A toy tank's turret ring, module 1 and 20°, is driven by this 18-tooth pinion, which must slip on its driving wheel, either way, once torque passes 55 mN·m and before it reaches 170. Heights count from the top face of that nylon wheel: the ring's teeth lie at 1.3 to 4.3 mm and push with up to 17 N; the wheel's central sleeve, 4.70 mm across at 0 and 4.57 mm at 6.3 mm, is the pinion's bearing; the cover's boss ends at 6.5 mm. Inside the wheel is a greased cup, 3 mm deep, with 24 notches whose flanks stand at 55°, 6.16 mm in radius at their floors and 5.45 mm at their crests, and nothing else connects the two; 100,000 pinions a year.

Slipping needs a spring. Moulding it with the teeth saves separate springs and their assembly, and acetal suits both: it is springy and slides well on nylon.

Four fingers hang from a 1.1 mm web at the top, as far from the notches as the height allows. They are 7.9 mm long, taper from 6 to 2 mm in width to even out the strain, and are 0.85 mm thick at the root. At about 4.5 N/mm, 0.8 mm of bend over a crest gives 3.6 N × 7.3 mm / 0.72 mm³ = 36 MPa there, for a moment.

Each lobe has a 0.35 mm nose and flanks at 62°, steeper than the notches, so the round nose bears and not an edge.

Windows in the web free the fingers from the toothed rim and let blades of the mould reach down to the lobes. The teeth run from 0.4 to 4.7 mm, past the ring's on both sides. A narrow ring under them rests on the wheel. Four gates sit between the windows.

The part in FreeCAD (millimetres):

```python
"""Output pinion."""

import math
import FreeCAD as App
import Part
from FreeCAD import Vector


def polar(centre, radius, angle):
    return Vector(centre[0] + radius * math.cos(math.radians(angle)), centre[1] + radius * math.sin(math.radians(angle)), 0)


MODULE = 0.5
PRESSURE_ANGLE = 20
THINNING = 0.05  # only a default, like MODULE: this pinion takes the OUTPUT_ values below
OUTPUT_MODULE, OUTPUT_TEETH = 1, 18  # meets the tank's turret ring: module 1, 20 degrees
OUTPUT_THINNING = 0.1
DRAFT, FINE_DRAFT = 1, 0.6
LEAD_IN, BORE_LEAD_IN = 0.3, 0.2
RUN = 0.2
FLOAT = 0.1
SLEEVE_D = 4.7
OUTPUT_HUB_D = 6.5
OUTPUT_Z = (0.4, 4.7)
OUTPUT_TOP = 6.3
GATE_D, WELL_D, WELL_DEPTH, PIP_H = 0.6, 1.5, 0.3, 0.2
OUTPUT_GATES = (5.6, 4, 45, OUTPUT_TOP, 1)
CUP_DEPTH = 3
FINGERS = 4
LOBE_TIP, LOBE_R, LOBE_H, LOBE_FLANK = 6.25, 0.35, 1.2, 62  # steeper than the notches' 55 degrees, so that the round nose bears
FINGER_W, FINGER_T = (6, 2), (0.85, 0.8)  # at the root and at the tip: the taper evens out the strain
FINGER_FACE, FINGER_PAD, FINGER_ROOT_R = 5.15, 0.12, 0.6
WINDOW_R, WINDOW_W, WINDOW_CORNER_R = 6.85, 6.9, 0.5  # in the pinion's web, over each lobe
OUTPUT_WEB = 1.1
FINGER_TIP = -CUP_DEPTH + 0.3
FINGER_ROOT = OUTPUT_TOP - OUTPUT_WEB
DRUM_R, DRUM_ROOM_R = 7.7, 6.7

UP = Vector(0, 0, 1)


def polygon(points):
    """A closed wire through the points."""
    corners = [Vector(*p) for p in points]
    return Part.makePolygon(corners + corners[:1])


def turned(profile, at=(0, 0)):
    """A solid of revolution about an upright axis, from (radius, height) corners."""
    section = Part.Face(polygon([(r, 0, z) for r, z in profile]))
    return section.revolve(Vector(0, 0, 0), UP, 360).translated(Vector(at[0], at[1], 0))


def taper(length, angle=DRAFT):
    return abs(length) * math.tan(math.radians(angle))


def pillar(at, d, start, end, angle=DRAFT):
    """A round boss or core pin, d across at height start and narrowing toward end."""
    return turned([(0, start), (d / 2, start), (d / 2 - taper(end - start, angle), end), (0, end)], at)


def bore(at, d, mouth, end, lead=LEAD_IN, angle=0):
    """A pin hole with a lead-in at its mouth; it is d across at its far end."""
    step, throat = math.copysign(lead, end - mouth), d / 2 + taper(end - mouth, angle)
    return turned([(0, mouth), (throat + lead, mouth), (throat, mouth + step), (d / 2, end), (0, end)], at)


def root_radius(teeth, shift=0.0, module=MODULE):
    return module * (teeth / 2 - 1.25 + shift)


def gear_outline(teeth, shift=0.0, module=MODULE, thinning=THINNING):
    """Involute teeth with full round roots; one tooth points along +x."""
    angle = math.radians(PRESSURE_ANGLE)
    pitch = module * teeth / 2
    base, tip = pitch * math.cos(angle), pitch + module * (1 + shift)
    foot = max(base, pitch + module * (shift - 0.9))
    thickness = module * (math.pi / 2 + 2 * shift * math.tan(angle)) - thinning

    def flank(radius, side, middle):
        roll = math.acos(base / radius)
        half = thickness / (2 * pitch) + math.tan(angle) - angle - math.tan(roll) + roll
        return polar((0, 0), radius, middle + side * math.degrees(half))

    step, radii = 360 / teeth, (foot, (foot + tip) / 2, tip)
    edges = []
    for k in range(teeth):
        middle = k * step
        edges += [
            Part.Arc(*[flank(r, -1, middle) for r in radii]).toShape(),
            Part.LineSegment(flank(tip, -1, middle), flank(tip, 1, middle)).toShape(),
            Part.Arc(*[flank(r, 1, middle) for r in reversed(radii)]).toShape(),
            Part.Arc(flank(foot, 1, middle), polar((0, 0), root_radius(teeth, shift, module), middle + step / 2), flank(foot, -1, middle + step)).toShape(),
        ]
    return Part.Face(Part.Wire(edges))


def toothed(heights, teeth, shift=0.0, module=MODULE, thinning=THINNING):
    wheel = gear_outline(teeth, shift, module, thinning).extrude(Vector(0, 0, heights[1] - heights[0]))
    return wheel.translated(Vector(0, 0, heights[0]))


def gate_places(gates):
    radius, count, first = gates[:3]
    return [polar((0, 0), radius, first + k * 360 / count) for k in range(count)]


def gate_wells(gates):
    """The wells of a gear's pin gates, each round the pip that its gate leaves."""
    face, way = gates[3:]
    floor, pip = face - way * WELL_DEPTH, face - way * (WELL_DEPTH - PIP_H)
    profile = [(0, face), (WELL_D / 2, face), (WELL_D / 2 - WELL_DEPTH / 2, floor), (GATE_D / 2 + PIP_H / 2, floor), (GATE_D / 2, pip), (0, pip)]
    return [turned(profile, at) for at in gate_places(gates)]


def lobe():
    """The plan of a lobe, on +x: two flanks and a round nose."""
    flank = math.radians(LOBE_FLANK)
    apex, base = LOBE_TIP + LOBE_R * (1 / math.cos(flank) - 1), FINGER_FACE - FINGER_PAD
    half = (apex - base) / math.tan(flank)
    centre = (LOBE_TIP - LOBE_R, 0)
    low, high = polar(centre, LOBE_R, -LOBE_FLANK), polar(centre, LOBE_R, LOBE_FLANK)
    return Part.Face(Part.Wire([
        Part.LineSegment(Vector(base, -half, 0), low).toShape(),
        Part.Arc(low, Vector(LOBE_TIP, 0, 0), high).toShape(),
        Part.LineSegment(high, Vector(base, half, 0)).toShape(),
        Part.LineSegment(Vector(base, half, 0), Vector(base, -half, 0)).toShape(),
    ]))


def finger():
    """One tapered spring finger of the clutch, on +x, with its lobe. The window trims its outer face."""
    sections = []
    for z, width, thickness in zip((FINGER_ROOT, FINGER_TIP), FINGER_W, FINGER_T):
        face = FINGER_FACE + taper(OUTPUT_TOP - z, FINE_DRAFT)
        x0, x1 = face - thickness, FINGER_FACE + FINGER_PAD
        sections.append(polygon([(x0, -width / 2, z), (x1, -width / 2, z), (x1, width / 2, z), (x0, width / 2, z)]))
    blade = Part.makeLoft(sections, True, True)
    nose = lobe().translated(Vector(0, 0, FINGER_TIP)).extrude(Vector(0, 0, LOBE_H))
    return blade.fuse(nose).removeSplitter()


def finger_window():
    """The window that frees a finger from the toothed rim, down to its lobe."""
    end = FINGER_TIP + LOBE_H
    height = OUTPUT_TOP - end
    inset = taper(height, FINE_DRAFT)
    half = WINDOW_W / 2
    x, y = FINGER_FACE + WINDOW_CORNER_R, half - WINDOW_CORNER_R  # centres of the rounded corners
    outer = Part.Face(polygon([(x, inset - half, end), (x, half - inset, end), (x, half, OUTPUT_TOP), (x, -half, OUTPUT_TOP)]))
    outer = outer.extrude(Vector(DRUM_R - x, 0, 0))
    inner = Part.Face(polygon([(FINGER_FACE + inset, -y, end), (FINGER_FACE, -y, OUTPUT_TOP), (x, -y, OUTPUT_TOP), (x, -y, end)]))
    inner = inner.extrude(Vector(0, 2 * y, 0))
    corners = []
    for centre, turn in ((Vector(x, y, end), 90), (Vector(x, -y, end), 180)):
        corner = Part.makeCone(WINDOW_CORNER_R - inset, WINDOW_CORNER_R, height, centre, UP, 90)
        corners.append(corner.rotated(centre, UP, turn))
    # the seam of the round side is turned away from the window
    rim = Part.makeCone(WINDOW_R - inset, WINDOW_R, height, Vector(0, 0, end)).rotated(Vector(0, 0, 0), UP, 180)
    return outer.multiFuse([inner] + corners).removeSplitter().common(rim)


def around(shape):
    """Copies of the shape, one for each finger."""
    return [shape.rotated(Vector(0, 0, 0), UP, k * 360 / FINGERS) for k in range(FINGERS)]


pinion = toothed(OUTPUT_Z, OUTPUT_TEETH, module=OUTPUT_MODULE, thinning=OUTPUT_THINNING)
pinion = pinion.fuse(pillar((0, 0), 2 * DRUM_R, OUTPUT_Z[1], OUTPUT_TOP)).removeSplitter()
pinion = pinion.fuse(pillar((0, 0), 2 * DRUM_R, OUTPUT_Z[0], FLOAT)).removeSplitter()  # it rests on the clutch wheel with this ring
pinion = pinion.cut(pillar((0, 0), 2 * DRUM_ROOM_R, FLOAT, FINGER_ROOT))
pinion = pinion.fuse(pillar((0, 0), OUTPUT_HUB_D + 2 * taper(FINGER_ROOT, FINE_DRAFT), FINGER_ROOT, FLOAT, FINE_DRAFT)).removeSplitter()
pinion = pinion.multiFuse(around(finger())).removeSplitter()
roots = [e for e in pinion.Edges if abs(e.CenterOfMass.z - FINGER_ROOT) < 0.01 and not e.isClosed()]
pinion = pinion.makeFillet(FINGER_ROOT_R, roots)
pinion = pinion.cut(around(finger_window()))
pinion = pinion.cut(bore((0, 0), SLEEVE_D + RUN - 2 * taper(OUTPUT_TOP, FINE_DRAFT), FLOAT, OUTPUT_TOP, BORE_LEAD_IN, FINE_DRAFT))
pinion = pinion.cut(gate_wells(OUTPUT_GATES))

result = pinion.removeSplitter()
Part.show(result)
```
